- Stands inside a drone's thin plastic cargo pod and carries the floor, so that the skin takes no cargo load.
- Datum: the pod's inside bottom, on the centre line.
- Pod: 211.6 mm high inside; flat for 231 mm of width at the bottom and 235 mm at the top.
- Hangs from M3 screws through the roof at x ±84.5 and ±109.5, all in one row. Each pair is threaded into a plate under the frame's flange, 36 x 14 x 5 mm, centred on the pair.
- Floor: 206 mm wide, 6 mm thick, underside at 13.8 mm. It slides in lengthways.
- Cargo and battery packs also pass through: keep 206 mm of width free up to 187 mm.
- Two 25 x 1.2 mm straps run under the floor at x ±50.
- Load: 12 kg in level flight, up to 330 N at full lift.
- 40 a year.

The frame must be open in the middle and still join roof to floor, so I cut a window in a sheet and bend a flange at top and bottom. 5052-H32 bends without cracking; it is 2.5 mm thick, with an equal inside radius. Laser cutting and two bends need no special tool. It is then anodised.

The window is 210 mm wide in a 230 mm frame and reaches 193.8 mm. The 10 mm strips at its sides carry 330 / 2 / 25 mm² = 6.6 MPa of plain pull. The loaded lower edge also bends them at the corners: at worst, with the corners quite stiff, by 330 x 210 / 12 = 5775 N mm on 41.7 mm³, or about 140 MPa. Together that is just under the 160 MPa that 5052-H32 bears at least before it yields. The floor lies on the window's lower edge. Counting only the 13.8 mm high web there, a spread 330 N gives about 110 MPa at mid-span, and the flange lowers that.

Both flanges are 22 mm deep. The upper one has the four screw holes, 14 mm from the web's face. Two notches, 28 mm wide and 1.5 mm deep, let the straps pass without lifting the floor.

The model, in CadQuery:

```python
"""Pod frame. Hangs on the screws through the pod's roof by its upper flange and carries the floor, so that the skin and its seam bear only themselves"""

import cadquery as cq

M3_CLEAR = 3.4
POD_WALL = 2.2
POD_ROOF, POD_FLOOR = 268, 52
MOUTH_W = 210
MOUTH_SILL = 74
HANGER_X = 97
FORK_SCREWS = 25
FRAME_W, FRAME_T, FRAME_FLANGE, FRAME_SCREWS, FRAME_LINTEL = 230, 2.5, 22, 14, 248
FLOOR_T = 6
STRAP_X = 50
STRAP_T = 1.2
STRAP_SLOT = (28, 5)
FRAME_Z, FRAME_H = POD_FLOOR + POD_WALL, POD_ROOF - POD_FLOOR - 2 * POD_WALL
FLOOR_Z = MOUTH_SILL - FLOOR_T
SIGNS = (-1, 1)
FRAME_HOLES = [x + s * FORK_SCREWS / 2 for x in (-HANGER_X, HANGER_X) for s in SIGNS]


def frame_window():
    """Lets floor, cargo and packs through, with the floor's seat and two notches for straps."""
    seat = cq.Workplane("XZ", origin=(0, 0, FLOOR_Z - FRAME_Z))
    window = (
        seat.rect(MOUTH_W, FRAME_LINTEL - FLOOR_Z, centered=(True, False))
        .extrude(-FRAME_T)
        .edges("|Y and >Z")
        .fillet(6)
        .edges("|Y and <Z")
        .fillet(1.5)
    )
    notches = (
        cq.Workplane("XZ", origin=(0, 0, FLOOR_Z - FRAME_Z))
        .pushPoints([(s * STRAP_X, 0) for s in SIGNS])
        .rect(STRAP_SLOT[0], 2 * STRAP_T + 0.6)
        .extrude(-FRAME_T)
        .edges("|Y")
        .fillet(1)
    )
    return window.union(notches)


hollow = (
    cq.Workplane("YZ", origin=(0, FRAME_T, FRAME_T))
    .rect(2 * FRAME_FLANGE, FRAME_H - 2 * FRAME_T, centered=False)
    .extrude(FRAME_W / 2, both=True)
    .edges("|X")
    .fillet(FRAME_T)
)

result = (
    cq.Workplane("YZ")
    .rect(FRAME_FLANGE, FRAME_H, centered=False)
    .extrude(FRAME_W / 2, both=True)
    .edges("|X and <Y")
    .fillet(2 * FRAME_T)
    .cut(hollow)
    .cut(frame_window())
    .faces(">Z")
    .workplane(origin=(0, 0, FRAME_H))
    .pushPoints([(x, FRAME_SCREWS) for x in FRAME_HOLES])
    .circle(M3_CLEAR / 2)
    .cutBlind(-FRAME_T)
)
```
